A 10.5 kg battery slides like a drawer along a sheet-metal shelf in a robot. Two of these pieces end its travel, so we need 120 a year.

Take the shelf's top as z = 0 and the pack's end face as y = 0, with the pack on the positive side. x = 0 is the piece's own middle. The shelf has M5 threads at x = ±13, y = -10, and it ends at y = -29. To one side its edge is at x = 22; to the other, a socket begins at x = -47.

The piece must also carry a locating pin, 12 mm across and tapped M5 in its foot. The pin stands at x = 0, z = 14 and points into the pack. It enters a 12.4 mm bush there, together with the other piece's pin, 180 mm away.

Rubber buffers press the pack home with 240 N on each piece, all the time. The place is dry.

The piece is a small anvil with a pin on it. A block sawn from 6061-T6 flat bar does that with three drilled holes and no milling.

It is 40 mm wide, 20 deep and 25 high. Two 5.5 mm holes run down through it, 26 apart, for M5 × 30 screws into the shelf. A third runs from back to front, 14 mm above the shelf, and takes the screw that draws the pin against the front face. It passes between the other two with 13 - 5.5 = 7.5 mm of metal on each side.

If the pack bears only at the top edge, 240 N tries to tip the block over its rear edge. The screws stand 10 mm from that edge, so each is pulled with 240 × 25/10/2 = 300 N, which is little for an M5.

All three holes are the same size and drilled in one jig, so their places depend on the jig and not on the saw cut's length. The pin's own place also depends on the screws' play. An M5 has (5.5 - 5)/2 = 0.25 mm to each side in its hole, once in the block's screws and once in the pin's, so the pin can stand 0.5 mm off sideways and 0.25 mm in height. The block can also turn by 0.5 mm over the 26 mm between its screws, which swings the pin by 17 × 0.5/26 = 0.33 mm over its straight 17 mm. The bush allows only (12.4 - 12)/2 = 0.2 mm. So a plate with two 12.1 mm holes, 180 mm apart and 14 mm above its foot, must stand on the shelf, flat against both blocks, and hold both pins while all the screws are tightened.

CAD program (build123d, mm):

```python
"""Battery stop. The pack's face bears on it, and it carries a locating pin.
The origin is the block's middle: the shelf's top lies at z = -12.5 and the pack's face at y = 10."""

import math
from types import SimpleNamespace as Sizes
from build123d import *

BATTERY_PIN = Sizes(d=12, long=24, x=90, z=14, play=0.4)  # two on the stops and two at the pack's other end hold it sideways and down
BATTERY_STOP, BATTERY_STOP_SCREW = (40, 20, 25), 13
CLEAR = {2.5: 2.9, 3: 3.4, 4: 4.5, 5: 5.5, 6: 6.6, 8: 9}
DOWN = (Align.CENTER, Align.CENTER, Align.MAX)


def sin(degrees):
    return math.sin(math.radians(degrees))


def cos(degrees):
    return math.cos(math.radians(degrees))


def circle_of(pcd, count, start=0):
    return [(pcd / 2 * cos(start + 360 * k / count), pcd / 2 * sin(start + 360 * k / count)) for k in range(count)]


def on(plane, points):
    return [plane.location * Pos(*point) for point in points]


def level(z, points, down=False):
    return [Pos(x, y, z) * Rot(180 * down, 0, 0) for x, y in points]


def holes(places, d, depth, above=0):
    """Plain holes that run from each place against its z."""
    with BuildPart(mode=Mode.PRIVATE) as hole:
        with Locations((0, 0, above)):
            Cylinder(d / 2, depth + above, align=DOWN)
    return [place * hole.part for place in places]


def wall(y):
    """A plane at y with coordinates (x, z); it faces -y, away from the pack."""
    return Plane.XZ.offset(-y)


def cut(solids):
    add(solids, mode=Mode.SUBTRACT)


BATTERY_STOP_HOLES = [(level(BATTERY_STOP[2] / 2, circle_of(2 * BATTERY_STOP_SCREW, 2)), BATTERY_STOP[2]),
                      (on(wall(-BATTERY_STOP[1] / 2), [(0, BATTERY_PIN.z - BATTERY_STOP[2] / 2)]), BATTERY_STOP[1])]  # places, depth

with BuildPart() as block:
    Box(*BATTERY_STOP)
    for places, deep in BATTERY_STOP_HOLES:
        cut(holes(places, CLEAR[5], deep))

result = block.part
```
